The front end of a ball screw needs a carrier that centres it over a slide's rail but lets it grow with heat. Take the slide body's end face as datum, with heights from its mounting plane.

Neighbours:
- Slide body: a channel 56 wide, 44 wide inside, floor 7.5 up. M3 threads in the end face, 25 each side, 7 and 20 up, 9 deep.
- Rail: along the middle of the channel, in a seat 0.12 wider than itself, pushed against one wall of it.
- Beam: carries the slide body, and runs on in the mounting plane to 16 mm beyond the datum, with a shoulder 1 high close along one side.
- Screw: axis 31 up, 6 mm journal ending 5 mm beyond the datum, in a 696 bearing (15 outside, 5 wide).
- Polyurethane buffer: M3 stud, 22 to one side, 31.5 up, facing the carriage.
- Cover: underside 43.5 up, with screws 15 each side, 6 mm beyond the datum.

The buffer takes 120 N of drive thrust and the blow of a carriage at 100 mm/s. The bearing carries only small radial loads. Allow at least 0.2 mm of screw growth. Yearly need: 12.

Alignment with the rail is the whole task, so the bearing seat and the feature that locates the block are milled in one set-up. The block is 6061, 56 × 42.3 × 12 mm, anodised.

A tongue 43.96 mm wide and 2 mm long enters the 44 mm channel and rests on its floor. It centres the bearing within 0.02 mm of the channel's middle. The rail lies 0.06 mm to one side of that, so the bearing may stand 0.08 mm off the rail's middle; the ball nut has 0.4 mm of play in its carriage, and takes this up before its flange is tightened.

The four M3 screws do not locate the block, but they alone hold it against the buffer, which pushes it off the slide body. The thrust tips the block about its lower edge, and puts at most 120 × (31.5 − 1.2) / (20 − 1.2) × 47 / 50 = 182 N on the nearer upper screw. Each is tightened to over 1500 N, which leaves ample room for the blow.

The 15 mm seat is 6 mm deep for a 5 mm bearing, which leaves 1 mm for the screw to grow. A 10 mm hole runs on through the front, so the journal can be seen.

The buffer's M3 thread goes through the full 12 mm. Two more M3 threads in the top, 6 mm deep, hold the cover. The upper corners have 2 mm chamfers.

The underside stands 1.2 mm above the mounting plane, so that the block rests on its tongue alone. In the plane itself it would have no gap to the beam, and could not be sure to sit on both beam and channel floor: an underside a few hundredths low would lift the slide body off its seat. The 1.2 mm also clears the beam's shoulder by 0.2 mm.

The model, in CadQuery:

```python
"""End block."""

import cadquery as cq

BOTH = (1, -1)
LEAD_IN = 0.4
SLIP = 0.04  # play of a spigot or tongue, taken off the male part
M3, M3_PITCH, M3_CLEARANCE = 3, 0.5, 3.4

BED_W = 56
BED_WALL = 6
BED_FLOOR = 7.5
CHANNEL_W = BED_W - 2 * BED_WALL
AXIS_Z = 31
BEARING_D = 15
BEARING_W = 5
END_T, END_H, END_EDGE, TONGUE_L, TONGUE_H, TONGUE_R = 12, 43.5, 2, 2, 6, 1
END_BOTTOM = 1.2  # clear of the beam and its shoulder, so that the block rests on its tongue alone
BUFFER_Y = 22
BUFFER_Z = 31.5
WALL_SCREWS = [(s * (BED_W - BED_WALL) / 2, z) for s in BOTH for z in (7, 20)]
SIGHT_HOLE_D = 10
COVER_SCREW_Y = 15
COVER_SCREWS = [(-END_T / 2, s * COVER_SCREW_Y) for s in BOTH]
COVER_THREAD = 6


def end_face():
    return cq.Workplane("YZ").polyline([
        (BED_W / 2, END_BOTTOM),
        (BED_W / 2, END_H - END_EDGE),
        (BED_W / 2 - END_EDGE, END_H),
        (-BED_W / 2 + END_EDGE, END_H),
        (-BED_W / 2, END_H - END_EDGE),
        (-BED_W / 2, END_BOTTOM),
    ]).close()


def tongue():
    """It enters the bed's channel, and sets the bearing over the rail."""
    return (
        cq.Workplane("YZ")
        .center(0, BED_FLOOR + TONGUE_H / 2)
        .rect(CHANNEL_W - SLIP, TONGUE_H)
        .extrude(TONGUE_L)
        .edges("|X")
        .fillet(TONGUE_R)
    )


end = (
    end_face()
    .extrude(-END_T)
    # bearing seat with its lead-in, and the sight hole behind it
    .pushPoints([(0, AXIS_Z)])
    .hole(BEARING_D, BEARING_W + 1)
    .faces(">X")
    .edges("%CIRCLE")
    .chamfer(LEAD_IN)
    .pushPoints([(0, AXIS_Z)])
    .hole(SIGHT_HOLE_D)
    # wall screws and buffer
    .pushPoints(WALL_SCREWS)
    .hole(M3_CLEARANCE)
    .pushPoints([(BUFFER_Y, BUFFER_Z)])
    .hole(M3)
    # cover screws: thread, then the core drilled deeper
    .copyWorkplane(cq.Workplane("XY", origin=(0, 0, END_H)))
    .pushPoints(COVER_SCREWS)
    .hole(M3, COVER_THREAD)
    .pushPoints(COVER_SCREWS)
    .hole(M3 - M3_PITCH, COVER_THREAD + 3 * M3_PITCH)
    .union(tongue())
)

result = end
```
